Owners of a robotic mower set its cutting height with a knob on top. Design the knob. The datum is the floor of its round recess in the deck and the axis of turning; sizes in mm.

1. The recess is 65 across, and 4 to 7.5 deep.
2. It drives a hollow spigot that ends 6 above the floor: 20 across, bore 15. The spigot has four open notches from its end down to 0.8 above the floor: left and right 6.9 wide, rear 4.9, front 3.1. Below the floor, from 8 to 12 deep, it has a window 6 wide on its left and on its right.
3. It turns 324°, with four clicks 108° apart, and takes up to 0.5 N m. It must show the setting against ticks on the deck; the first is at the rear.
4. It must pull off by hand, without tools, and go back on only the right way round.
5. Sun, rain, wet or gloved fingers. 20,000 a year.

Wet fingers turn a bar better than a smooth rim. A grip 59 mm long stands 13 mm above the 63 mm dial, so 0.5 N m takes about 10 N at each end. The bar narrows from 19 to 13 mm, and its narrow end points at the tick.

Torque passes through four keys in the hub that fit the spigot's notches. The rear key is 4.6 mm wide and the front one 2.8 mm, so the dial can't go on turned round.

Two hooks reach down inside the spigot and catch in its windows. Their catch faces slope at 35° to the pull, so a firm tug frees them. Below the keys each hook is free for about 9 mm. The corners of its flat barb meet the round bore, so a barb 4.6 mm wide would bend it by 0.7 mm, 10 mm below its root, and strain it by about 1.5%. ASA bears nearly 2% once, but only about 1.1% over and over, and the dial must come off and go back on. So each barb is 3 mm wide: it bends its hook by 0.5 mm and strains it by about 1.1%.

The dial is moulded in ASA, hollow, with walls of about 2.5 mm, and 3 at the grip's wide end. The hollow follows the grip's slope toward its narrow end, 2.5 mm below its face: a hollow that fell more steeply would leave up to 5 mm there, and the slope would sink. A solid rear key running up into it would sink it too, so this key is two ribs, 1.5 mm thick at the foot and 1.8 at the roof, and still 4.6 mm across. The grip's top is 11 mm wide at its narrow end: at 8, these ribs would run into its sides and leave lumps nearly 5 mm thick. A fine texture on the grip hides the fainter marks over the hub and the keys. Two slides form the barbs. It floats 1 mm above the recess floor.

CAD program (build123d, mm):

```python
"""Height dial. The origin is on its axis, 205 below the floor of the recess; z points up and +y to the rear."""

import functools
import math
from build123d import *

THIN = 2.5
DRAFT = 1
BARB = 0.7
RELEASE, RELEASE_TIP = 1.1, 4  # a barb that pulls out by hand: its catch face falls so far, 35 degrees off the pull; its length
DIAL_D = 63
DIAL_FLOOR = 205
DIAL_RIM = 214
DIAL_TOP = 227
SPIGOT_D = 20
DIAL_CATCH = 197
KEY_RIB = 1.5  # the rear key is two ribs, so that the grip doesn't sink over it
DIAL_HOOK_X, DIAL_LOW, DIAL_KEYS = SPIGOT_D / 2 - THIN - 0.5, DIAL_FLOOR + 1, {1: 4.6, -1: 2.8}  # the rear key is the wider, so the dial fits one way


def lean(height, draft=DRAFT):
    return abs(height) * math.tan(math.radians(draft))


def both(half):
    """A whole outline, counter-clockwise, from its half on the side of +x."""
    return [*half, *((-p[0], *p[1:]) for p in half[::-1] if p[0])]


def oblong(width, length, radius, x=0, y=0):
    return [(x + i * width / 2, y + k * length / 2, radius) for i, k in ((1, -1), (1, 1), (-1, 1), (-1, -1))]


def grown(points, by):
    """For each corner of a counter-clockwise outline: where it lies when the outline grows, and whether it is convex (1) or hollow (-1)."""
    out = []
    for before, p, after in zip([points[-1], *points], points, [*points[1:], points[0]]):
        u, v = (Vector(b[0] - a[0], b[1] - a[1]).normalized() for a, b in ((before, p), (p, after)))
        shift = Vector(u.Y + v.Y, -u.X - v.X) * (by / (1 + u.dot(v)))
        out.append((p[0] + shift.X, p[1] + shift.Y, math.copysign(1, u.cross(v).Z)))
    return out


def sides(points, z, by):
    """The lines and arcs through (x, y, corner radius), grown by so much, at the height z (a number, or a function of y)."""
    moved = grown(points, by)
    corners = [Vector(x, y, z(y) if callable(z) else z) for x, y, _ in moved]
    ends = []
    for k, (c, p) in enumerate(zip(corners, points)):
        if not p[2]:
            ends.append((c, None, c))
            continue
        radius = max(p[2] + by * moved[k][2], 0.3)
        u, v = (corners[k - 1] - c).normalized(), (corners[(k + 1) % len(corners)] - c).normalized()
        half = math.radians(u.get_angle(v)) / 2
        ends.append((c + u * (radius / math.tan(half)), c + (u + v).normalized() * (radius / math.sin(half) - radius), c + v * (radius / math.tan(half))))
    edges = []
    for (start, middle, end), (onward, _, _) in zip(ends, [*ends[1:], ends[0]]):
        edges += [Edge.make_three_point_arc(start, middle, end)] if middle else []
        edges.append(Edge.make_line(end, onward))
    return edges


def outline(points, z=0, by=0):
    return Wire(sides(points, z, by))


def ruled(first, second):
    """The face between two edges; a plane or a cone where it can be one."""
    a, b, c, d = first @ 0, first @ 1, second @ 1, second @ 0
    if first.geom_type == GeomType.LINE and abs((b - a).cross(d - a).normalized().dot(c - a)) < 1e-7:
        return Face(Wire.make_polygon([a, b, c, d]))
    if first.geom_type == GeomType.CIRCLE and (second.arc_center - first.arc_center).cross(first.normal()).length < 1e-7 > first.normal().cross(second.normal()).length:
        return Face.revolve(Edge.make_line(a, d), math.degrees(first.length / first.radius), Axis(first.arc_center, first.normal()))
    return Face.make_surface_from_curves(first, second)


def lofted(*rings):
    """A ruled solid through rings of edges."""
    faces = [ruled(*pair) for lower, upper in zip(rings, rings[1:]) for pair in zip(lower, upper)]
    return Solid(Shell([*faces, Face(Wire(rings[0])), Face(Wire(rings[-1]))]))


def tiers(points, *levels):
    """A ruled loft of one outline through levels of (z, growth)."""
    return lofted(*(sides(points, z, by) for z, by in levels))


def prism(points, z0, z1, by=0, draft=DRAFT):
    """An outline at z0, drawn to z1 with draft; a negative draft widens it."""
    return tiers(points, (z0, by), (z1, by - lean(z1 - z0, draft)))


def post(x, y, d, tip, root, draft=DRAFT):
    """A round boss or core pin along z, d across at its tip and wider at its root."""
    radii, low, high = [d / 2, d / 2 + lean(root - tip, draft)][:: 1 if tip < root else -1], min(tip, root), abs(root - tip)
    return Solid.make_cone(*radii, high, Plane((x, y, low))) if draft else Solid.make_cylinder(d / 2, high, Plane((x, y, low)))


def rib(a, b, thick, tip, root, draft=0.5):
    """A wall from a to b, thick at its tip."""
    way = Vector(*b) - Vector(*a)
    return Location((*Vector(*a) + way / 2,), (0, 0, math.degrees(math.atan2(way.Y, way.X)))) * prism(oblong(way.length, thick, 0), tip, root, draft=-draft)


def turned(profile):
    """A solid of revolution about z from (radius, z)."""
    return Solid.revolve(Face(Wire.make_polygon([(r, 0, z) for r, z in profile])), 360, Axis.Z)


def facing(places):
    """Locations on both sides from (x, y, z, angle); their x axis points that way."""
    return [Location((side * x, y, z), (0, 0, angle if side > 0 else 180 - angle)) for x, y, z, angle in places for side in ((1, -1) if x else (1,))]


def sideways(profile, width):
    """A profile of (x, z), drawn along y to either side."""
    return Solid.extrude(Face(Wire.make_polygon([(x, -width / 2, z) for x, z in profile])), (0, width, 0))


def tongue(root, tip, width, thick):
    """The arm of a snap hook, hanging from root; its outer face is x = 0."""
    return prism(oblong(thick, width, 0, -thick / 2), tip, root, draft=-0.5)


def barb(catch, tip, width, release=0):
    face = [(-0.6, catch), *[(0.15, catch)] * bool(release), (BARB + 0.2, catch - release)]
    return sideways([*face, (BARB + 0.2, catch - release - 0.6), (0.1, tip + 0.3), (-0.6, tip + 0.3)], width - 0.4)


@functools.cache
def dial_body():
    r, low = DIAL_D / 2, DIAL_LOW
    grip = lambda wall: Solid.make_loft(
        [
            outline(both([(9.5, -r + 2, 2.5), (6.5, r - 2, 2.5)]), DIAL_RIM - 1.5 - wall / 2, -wall),
            outline(both([(6.5, -r + 8, 2.5), (5.5, r - 21 + wall * 0.55, 2.5)]), DIAL_TOP - wall, -wall * 0.9),  # the hollow keeps one wall under the rear slope
        ]
    )
    with BuildPart() as room:
        add([turned([(0, 190), (r - THIN + 0.3, 190), (r - THIN - 0.3, DIAL_RIM - THIN), (0, DIAL_RIM - 1.2)]), grip(THIN)])
        # A hub with four keys sits on the spigot, and two hooks reach into it
        hub = post(0, 0, SPIGOT_D + 4, low, DIAL_TOP, 0.6) - post(0, 0, SPIGOT_D - 0.4, DIAL_TOP, low - 1, 0.6)
        hook_key = prism([(x, y, 0) for x, y in ((-0.95, -3.3), (3.6, -3.3), (3.6, -1.7), (1.05, -1.7), (1.05, 1.7), (3.6, 1.7), (3.6, 3.3), (-0.95, 3.3))], low, DIAL_TOP, draft=-0.5)
        hooks = [place * solid for place in facing([(DIAL_HOOK_X, 0, 0, 0)]) for solid in (tongue(DIAL_TOP, DIAL_CATCH - RELEASE_TIP, 5, 1.3), hook_key)]
        rear_x = (DIAL_KEYS[1] - KEY_RIB) / 2
        keys = [rib((0, -7.4), (0, -11), DIAL_KEYS[-1], low, DIAL_TOP, 0.7), *(rib((x, 7.4), (x, 11), KEY_RIB, low, DIAL_TOP) for x in (rear_x, -rear_x))]
        add([hub, *hooks, *keys], mode=Mode.SUBTRACT)
    with BuildPart() as dial:
        add([turned([(0, 192), (15, 192), (15, low), (r, low), (r - 0.2, DIAL_RIM - 2), (r - 2, DIAL_RIM), (0, DIAL_RIM + 1.5)]), grip(0)])
        add(room.part, mode=Mode.SUBTRACT)
    return dial.part


with BuildPart() as dial:
    add(dial_body())
    with Locations(*facing([(DIAL_HOOK_X, 0, 0, 0)])):
        add(barb(DIAL_CATCH - 0.05, DIAL_CATCH - RELEASE_TIP, 3.4, RELEASE))  # 3 wide: the corners of a wider one would overbend the hook in the round bore

result = dial.part
```
